The cart lifts its load on two of these, so we need 60 a year.

Datum: plate centre, x along its length, z = 0 on the steel frame beneath it. That frame is 20 mm thick and 1,220 x 234 mm, and may be joined to your piece in any way. Two hydraulic cylinders push up at x ±370, through sockets under the frame with M12 threads at x ±370, y ±90. The frame has M12 threads of its own at x ±530, y ±90.

A steel bearer, 200 mm wide, lies along x on top. It can put 51 kN on the middle. Nothing may stand above the top surface. The cart drives under bearers whose undersides are at z = 65 mm, and wants at least 30 mm of air there. Expect scraping and knocks.

The 51 kN at mid-span of 740 mm makes 9.4 kN m. A 25 mm S355 plate lying loose on its 20 mm frame would see about 245 MPa. Welded to the frame all round, the two bend as one 45 mm section and the stress falls to 118 MPa. So I weld them, and keep 40 mm of air under the bearers.

The plate is 1,250 x 250 mm. It takes the bearer with 25 mm to spare on each side. It also overhangs the frame by 15 mm at the ends and 8 mm along the sides, which makes room for the fillet weld underneath.

Eight M12 countersunk screws keep the top flush. Four pull plate and frame together for welding. The other four pass through both into the cylinder sockets, and can be undone from above.

The outline is laser-cut, and the holes are drilled and countersunk in a jig.

The model, in FreeCAD:

```python
"""Load plate."""

import FreeCAD as App
import Part
from FreeCAD import Vector

PLATE_L = 1250
PLATE_W = 250
PLATE_T = 25
PLATE_SCREW, PLATE_SCREW_X, PLATE_SCREW_Y = 12, 530, 90
CYLINDER_X = 370
CLEAR = {3: 3.4, 4: 4.5, 5: 5.5, 6: 6.6, 8: 9, 10: 11, 12: 13.5, 16: 17.5, 20: 22}  # ISO 273 medium


def grid(dx, dy, x=0.0, y=0.0):
    return [(x + i * dx / 2, y + j * dy / 2) for i in ((-1, 1) if dx else (0,)) for j in ((-1, 1) if dy else (0,))]


BALL_BOLTS, PLATE_BOLTS = (grid(2 * x, 2 * PLATE_SCREW_Y) for x in (CYLINDER_X, PLATE_SCREW_X))


def holes(shape, d, z0, z1, at=((0, 0),)):
    return shape.cut([Part.makeCylinder(d / 2, z1 - z0, Vector(x, y, z0)) for x, y in at])


def countersinks(shape, d, mouth, z, at=((0, 0),)):
    """A 90 degree cone from the diameter mouth at z down to the hole d."""
    depth = (mouth - d) / 2
    return shape.cut([Part.makeCone(d / 2, mouth / 2, depth, Vector(x, y, z - depth)) for x, y in at])


def sunk_holes(shape, screw, t, at):
    """Holes through a plate for ISO 10642 screws."""
    shape = holes(shape, CLEAR[screw], 0, t, at)
    return countersinks(shape, CLEAR[screw], 2.24 * screw, t, at)


plate = Part.makeBox(PLATE_L, PLATE_W, PLATE_T, Vector(-PLATE_L / 2, -PLATE_W / 2, 0))
plate = plate.makeFillet(3, [e for e in plate.Edges if e.BoundBox.ZLength > PLATE_T / 2])

result = sunk_holes(plate, PLATE_SCREW, PLATE_T, BALL_BOLTS + PLATE_BOLTS)
Part.show(result)
```
